A lifting guard hangs from an electric actuator under the roof of a sheet-steel hood. The roof is 2 mm thick and would flex under it, so this part takes the force to the hood's side walls.

- Side walls: inner faces 426 mm apart, 2 mm steel.
- The roof's flat underside lies directly above. The actuator's top is 8 mm below it, midway between the walls, and must stay free.
- The actuator hangs on two upright lugs, 3 mm thick and 30 mm wide from front to back, 21.5 mm to each side of the middle.
- Load: 150 N of lifting force plus 14 N of actuator weight, downward, several times an hour.
- The hood around it is a steel weldment that is painted when complete.
- Required: 180 a year.

Only 8 mm of height is free between roof and actuator, so the beam has to be a flat bar lying flat. A 6 mm bar leaves 2 mm of air above the actuator. S235 bar of 40 x 6 mm is a stock size and only needs sawing to 426 mm, which reaches from wall to wall.

The 40 mm width gives the 30 mm lugs 5 mm at each end for their welds.

Taken as a free beam with all the load in the middle, it sees 164 × 426/4 = 17.5 N·m. Over a section modulus of 240 mm³ that is 73 MPa, well under the 235 MPa yield. Its ends are welded to the walls and its top to the roof, so the real stress and sag are lower.

CAD program (OpenSCAD, mm):

```openscad
// Hood beam. It lies under the hood's roof, and takes the actuator's force to both cheeks.

$fn = 96;

SKIN = 2; // thickness of the hood's side walls
HOOD_W = 430;
HOOD_IN = HOOD_W / 2 - SKIN;
BEAM_W = 40; // the flat bar that the actuator hangs from
BEAM_T = 6;

translate([-HOOD_IN, -BEAM_W / 2, -BEAM_T])
    cube([2 * HOOD_IN, BEAM_W, BEAM_T]);
```
